- The last piece of a welding robot: it joins the final reducer to whatever tool the customer fits.
- Tool side: ISO 9409-1-50-4-M6, with Ø63 outside, a Ø31.5 recess, four M6 on Ø50 and a Ø6 pin hole on the same circle.
- Reducer side: a turning face of Ø43.96, 11 mm behind the tool face, with six M4 threads on Ø20 and two Ø4 dowels on Ø37, standing out 4 mm.
- The reducer's fixed housing, Ø64, surrounds that face and ends 2 mm behind it.
- Load: 15 kg centred 60 mm ahead of the tool face; 44 N m peak torque.
- The joint needs a mark for setting its zero.
- 120 a year.

Tools get changed here for years, so the M6 threads should be in steel. I turn the flange from quenched and tempered 42CrMo4, which puts recess, rim and back seat on one centre line.

Six countersunk M4 screws on so small a circle shouldn't carry the torque. The dowels do: 44 / (2 × 0.0185) = 1.2 kN each. Their holes are reamed from the back, 4.3 mm deep.

The tool recess is 6 mm deep, so its floor is a 5 mm web that takes the screw heads. At the back the rim reaches 1.5 mm over the reducer's face, with 0.02 mm of play a side. That centres the flange and still clears the fixed housing by 0.5 mm. The rim is 12.5 mm thick, enough for 8 mm of M6 thread. A Ø3 hole in its edge is the zero mark.

The model, in FreeCAD:

```python
"""Tool flange."""

import math
import FreeCAD as App
import Part
from FreeCAD import Vector

FLANGE = 100  # wrist centre to the tool flange


def ring(d, count, first=0.0):
    """Points on a pitch circle."""
    angles = [math.radians(first + 360 * k / count) for k in range(count)]
    return [(d / 2 * math.cos(a), d / 2 * math.sin(a)) for a in angles]


def half_section(profile):
    """The face inside points (r, z); a third number chamfers that corner."""
    points = []
    for k, (r, z, *size) in enumerate(profile):
        corner = Vector(r, 0, z)
        if size:
            for near in (profile[k - 1], profile[(k + 1) % len(profile)]):
                toward = (Vector(near[0], 0, near[1]) - corner).normalize()
                points.append(corner + toward * size[0])
        else:
            points.append(corner)
    return Part.Face(Part.makePolygon(points + points[:1]))


def spun(profile):
    """The profile revolved about the Z axis."""
    return half_section(profile).revolve(Vector(0, 0, 0), Vector(0, 0, 1), 360)


PITCH = {3: 0.5, 4: 0.7, 5: 0.8, 6: 1, 8: 1.25, 10: 1.5, 12: 1.75, 16: 2, 20: 2.5}
CLEAR = {3: 3.4, 4: 4.5, 5: 5.5, 6: 6.6, 8: 9, 10: 11, 12: 13.5, 16: 17.5, 20: 22}
SUNK_HEAD = 2.24  # ISO 10642, times the thread
DRILL_POINT = 140


def holes(points, top, d, depth, pitch=0, reamed=False, sunk=0):
    """Drilled holes; depth is that of the full diameter, the thread or the reamed length."""
    drill = round(d - 0.2, 1) if reamed else d - pitch
    drill_depth = depth + 2 * pitch + 0.5 * reamed
    r, core = d / 2, drill / 2
    mouth = [(r, r - sunk / 2), (sunk / 2, 0)] if sunk else [(r, 0)]
    step = [(core, -depth), (r, -depth)] if core < r else []
    tip = -drill_depth - core / math.tan(math.radians(DRILL_POINT / 2))
    hole = spun([(0, tip), (core, -drill_depth), *step, *mouth, (0, 0)])
    return [hole.translated(Vector(x, y, top)) for x, y in points]


def tapped(points, top, m, depth):
    return holes(points, top, m, depth, PITCH[m])


def through(points, top, m, depth, sunk=False):
    """Clearance holes for screws of size m."""
    return holes(points, top, CLEAR[m], depth + 0.5, sunk=SUNK_HEAD * m * sunk)


def placed(shapes, placement):
    return [s.transformed(placement.toMatrix()) for s in shapes]


def zero_mark(point, normal):
    """Each joint has one on both its links. With the axis at zero they lie in line, and a two-pin mastering gauge enters them"""
    placement = App.Placement(point, App.Rotation(Vector(0, 0, 1), normal))
    return placed(holes([(0, 0)], 2, 3, 4.5), placement)


UNDER = App.Placement(Vector(0, 0, 0), App.Rotation(Vector(1, 0, 0), 180))
TWIST_OUT_HOLES = ring(20, 6)
TWIST_FACE = 37
TWIST_DOWELS = ring(37, 2, 90)  # they clock the tool flange and carry its torque
HEAD_FACE = 52
TOOL_HOLES, TOOL_PIN = ring(50, 4, 45), (25, 0)
FLANGE_SEAT = HEAD_FACE + TWIST_FACE - FLANGE
TOOL_FLANGE = [
    (0, FLANGE_SEAT),
    (22, FLANGE_SEAT),
    (22, FLANGE_SEAT - 1.5),
    (31.5, FLANGE_SEAT - 1.5, 0.5),
    (31.5, 0, 0.5),
    (15.75, 0, 0.5),
    (15.75, -6),
    (0, -6),
]
TOOL_FLANGE_WORK = [
    *through(TWIST_OUT_HOLES, -6, 4, 5, sunk=True),
    *tapped(TOOL_HOLES, 0, 6, 8),
    *holes([TOOL_PIN], 0, 6, 7, reamed=True),
    *placed(holes(TWIST_DOWELS, -FLANGE_SEAT, 4, 4.3, reamed=True), UNDER),
    *zero_mark(Vector(-31.5, 0, -6), Vector(-1, 0, 0)),
]

piece = spun(TOOL_FLANGE)
for room in TOOL_FLANGE_WORK:
    piece = piece.cut(room)

result = piece
Part.show(result)
```
